In a capo's lever, a roller must be held without play while a screw raises or lowers it. Design its carrier.

Datum: the axis of its 2 mm fixing rivet, at the recess floor; x toward the roller, z up. The rivet's tail covers 3.2 mm.
- Recess: 8.4 mm wide from x = -3.1 to 8.7, 4.0 mm wide to 11.7, then 8.4 mm again. From x = 17.2 the floor is 0.8 mm higher. The recess's corners have 2.1 mm radii, and its walls rise at most 1.9 mm above the lower floor.
- Screw: at x = 20.7, with a domed tip at z = 2.6, moving 1.6 mm down and 1.2 mm up. The carrier must follow it.
- Roller: 7.6 mm across, 6.8 mm long, on an axle of 2.0 mm stepping to 1.5, at (22.3, 8.8). The jaw's face passes 3.4 mm from its axis.

The roller's push is 90 N, at times 180 N, down and forward at 36 degrees to the screw, for 50,000 closings in sweaty surroundings. 30,000 a year.

A single strip of stainless 420, 0.76 mm thick, is both hinge and return spring. It is stamped and bent soft, then hardened to yield at about 1,400 MPa. It is drawn free, with a bend of 5.2 degrees at its root and its axle at (22.5, 8.5). In mid-setting the screw lifts it to 6 degrees, which brings the axle to its place. Made with a bend of 6 degrees, it would have no preload there; 5.2 sets its free end 0.25 mm lower at the screw. With the screw lower still, the leaf no longer follows by itself: the closing jaw presses it down.

The push passes 5 mm ahead of the screw's tip, so it tips the end forward with 450 N·mm. The screw bends the root up and the roller bends the neck down, so the bending changes sign between them. There the leaf narrows to a 3.8 mm waist, guided by the 4.0 mm slot. In mid-setting the neck, about 4.5 mm wide, sees some 260 N·mm, or 600 MPa; the 8.2 mm wide root, with the screw high, an estimated 930. With the screw low, the jaw bends the leaf some 1.35 mm below its free place. The bending then no longer changes sign at the waist, whose front end sees some 350 N·mm, or an estimated 950 MPa. At 180 N, waist and neck then come near the yield stress.

A crank lifts the end over the raised floor. Two ears hold the axle and leave the roller 0.4 mm of side play. They stop 2.2 mm above the axle, clear of the jaw. Their bends run back as gussets that wind down into the neck, so no notch sits where the strip bends. Fatigue life and double load are to be tested, with the screw low as well as high.

The part in FreeCAD (millimetres):

```python
"""Leaf. A cranked leaf spring whose free end has two ears for the roller."""

from math import cos, radians, sin, tan

import FreeCAD as App
import Part
from FreeCAD import Vector

LEAF_THICK, LEAF_BEND_R = 0.76, 1.15
LEAF_TAIL, LEAF_TAIL_R, ROOT_WIDTH, WAIST_WIDTH = 3, 2.5, 8.2, 3.8
TAPER_START, WAIST_START, WAIST_END, BLEND_R = 1.2, 7.5, 12, 6
FLARE_START, FLARE, FLARE_R = 15, 0.17, 4  # the neck widens by this into the gussets
LEAF_ROOT, LEAF_RAMP, LEAF_CRANK, LEAF_NECK = 2.6, 9.5, 2.9, 0.5
LEAF_LIFT, CRANK_ANGLE, CRANK_R = 5.2, 14, 2  # the lift is the free leaf's; in mid-setting the screw holds it 0.8 degrees higher
HOUSING_WIDTH, AXLE_HEIGHT = 8.7, 6
EAR_BACK, EAR_FRONT = 3.6, 2.5  # along the leaf from the axle
GUSSET_BACK = 7.7  # the ears' wide bends leave a narrow floor, so they run on past the screw, and the crank lies behind them
GUSSET_EDGE = [(-GUSSET_BACK, 0), (-6.7, 19), (-5.2, 52), (-EAR_BACK, 90)]  # from the axle, and degrees of the bend that stand there
EAR_TOP_BACK, EAR_TOP_FRONT, EAR_HEIGHT, EAR_R, EAR_ROOT_R = 1.7, 2.1, 8.2, 2, 1
AXLE_SHANK = 2
LEAF_SHANK = 2
RIVET_PLAY = 0.1
RIVET_STEP = 0.5  # shank less tail


def polar(length, angle):
    """A step in the side view, at an angle above +x."""
    return Vector(length * cos(radians(angle)), 0, length * sin(radians(angle)))


def pivot_holes(shank):
    """Diameters in the far lug, for the tail, and in the near lug, for the shank."""
    return round(shank - RIVET_STEP + RIVET_PLAY, 2), round(shank + RIVET_PLAY, 2)


def rounded(corners, close=True):
    """A wire along the corners, each given as a point and its radius."""
    edges = []
    first = last = None
    for i, (point, radius) in enumerate(corners):
        start = end = point
        if radius:
            back = (corners[i - 1][0] - point).normalize()
            ahead = (corners[(i + 1) % len(corners)][0] - point).normalize()
            half = back.getAngle(ahead) / 2
            start = point + back * (radius / tan(half))
            end = point + ahead * (radius / tan(half))
            crown = point + (back + ahead).normalize() * (radius / sin(half) - radius)
        if i == 0:
            first = start
        else:
            edges.append(Part.LineSegment(last, start).toShape())
        if radius:
            edges.append(Part.Arc(start, crown, end).toShape())
        last = end
    if close:
        edges.append(Part.LineSegment(last, first).toShape())
    return Part.Wire(edges)


LEAF_LINE = [Vector(-LEAF_TAIL, 0, LEAF_THICK / 2)]
LEAF_LEGS = [(LEAF_TAIL + LEAF_ROOT, 0), (LEAF_RAMP, LEAF_LIFT), (LEAF_CRANK, LEAF_LIFT + CRANK_ANGLE), (LEAF_NECK + GUSSET_BACK, LEAF_LIFT)]
for leg in LEAF_LEGS:
    LEAF_LINE.append(LEAF_LINE[-1] + polar(*leg))
HOUSING = App.Placement(LEAF_LINE[-1] + polar(LEAF_THICK / 2, LEAF_LIFT - 90), App.Rotation(Vector(0, 1, 0), -LEAF_LIFT))
EAR_ROOT = LEAF_BEND_R + LEAF_THICK
NECK_WIDTH = HOUSING_WIDTH - 2 * EAR_ROOT
LEAF_EDGE = [(-LEAF_TAIL, ROOT_WIDTH / 2, LEAF_TAIL_R), (TAPER_START, ROOT_WIDTH / 2, BLEND_R), (WAIST_START, WAIST_WIDTH / 2, BLEND_R),
             (WAIST_END, WAIST_WIDTH / 2, BLEND_R), (FLARE_START, NECK_WIDTH / 2 - FLARE, FLARE_R)]
GUSSET_START = LEAF_LINE[-1].x + LEAF_LINE[-1].z * tan(radians(LEAF_LIFT)) - GUSSET_BACK / cos(radians(LEAF_LIFT))
EAR = [(EAR_FRONT, EAR_ROOT, 0), (EAR_TOP_FRONT, EAR_HEIGHT, EAR_R), (-EAR_TOP_BACK, EAR_HEIGHT, EAR_R), (-EAR_BACK, EAR_ROOT, 0)]

square = [
    Vector(0, 0, -2 * EAR_ROOT),
    Vector(0, 2 * EAR_ROOT, -2 * EAR_ROOT),
    Vector(0, 2 * EAR_ROOT, 0),
    Vector(0, 0, 0),
]
sections = []
for x, angle in GUSSET_EDGE:
    place = App.Placement(Vector(x, NECK_WIDTH / 2, EAR_ROOT), App.Rotation(Vector(1, 0, 0), angle))
    sections.append(Part.makePolygon([place.multVec(p) for p in square + square[:1]]))
run_out = Part.makeLoft(sections, True, False, False, 8)

outer = HOUSING_WIDTH / 2
inner = outer - LEAF_THICK
channel_outline = [
    (-outer, EAR_HEIGHT, 0),
    (-outer, 0, EAR_ROOT),
    (outer, 0, EAR_ROOT),
    (outer, EAR_HEIGHT, 0),
    (inner, EAR_HEIGHT, 0),
    (inner, LEAF_THICK, LEAF_BEND_R),
    (-inner, LEAF_THICK, LEAF_BEND_R),
    (-inner, EAR_HEIGHT, 0),
]
channel = Part.Face(rounded([(Vector(-GUSSET_BACK, y, z), r) for y, z, r in channel_outline]))
channel = channel.extrude(Vector(2 * GUSSET_BACK, 0, 0))

ear_outline = [(-GUSSET_BACK, 0, 0), (EAR_FRONT, 0, 0), *EAR, (-GUSSET_BACK, EAR_ROOT, 0)]
ear = Part.Face(rounded([(Vector(x, -HOUSING_WIDTH, z), r) for x, z, r in ear_outline]))
ear = ear.extrude(Vector(0, 2 * HOUSING_WIDTH, 0))
housing = channel.common(ear).removeSplitter()

# Each ear's bend runs out backward as a gusset, whose edge winds down into the neck's without a notch
housing = housing.cut(run_out).cut(run_out.mirror(Vector(0, 0, 0), Vector(0, 1, 0))).removeSplitter()
ear_roots = [
    e for e in housing.Edges
    if abs(e.CenterOfMass.x + EAR_BACK) < 0.1 and abs(e.CenterOfMass.z - EAR_ROOT) < 0.1
]
housing = housing.makeFillet(EAR_ROOT_R, ear_roots)

far_hole, near_hole = pivot_holes(AXLE_SHANK)
axle = Vector(0, 0, AXLE_HEIGHT)
housing = housing.cut(Part.makeCylinder(near_hole / 2, HOUSING_WIDTH, axle, Vector(0, -1, 0)))
housing = housing.cut(Part.makeCylinder(far_hole / 2, HOUSING_WIDTH, axle, Vector(0, 1, 0)))
housing.Placement = HOUSING

bends = [0] + [CRANK_R + LEAF_THICK / 2] * (len(LEAF_LINE) - 2) + [0]
middle = rounded(list(zip(LEAF_LINE, bends)), close=False)
strip = Part.makePolygon([
    Vector(-LEAF_TAIL, -ROOT_WIDTH / 2, 0),
    Vector(-LEAF_TAIL, ROOT_WIDTH / 2, 0),
    Vector(-LEAF_TAIL, ROOT_WIDTH / 2, LEAF_THICK),
    Vector(-LEAF_TAIL, -ROOT_WIDTH / 2, LEAF_THICK),
    Vector(-LEAF_TAIL, -ROOT_WIDTH / 2, 0),
])
leaf = middle.makePipeShell([strip], True, False)

outline = [
    *[(x, -y, r) for x, y, r in LEAF_EDGE],
    (GUSSET_START, -NECK_WIDTH / 2, 0),
    (GUSSET_START, NECK_WIDTH / 2, 0),
    *LEAF_EDGE[::-1],
]
plan = Part.Face(rounded([(Vector(x, y, 0), r) for x, y, r in outline]))

leaf = leaf.common(plan.extrude(polar(EAR_HEIGHT, 90 + LEAF_LIFT)))
leaf = leaf.cut(Part.makeCylinder((LEAF_SHANK + RIVET_PLAY) / 2, 2 * LEAF_THICK, Vector(0, 0, -LEAF_THICK)))
leaf = leaf.fuse(housing).removeSplitter()

result = leaf
Part.show(result)
```
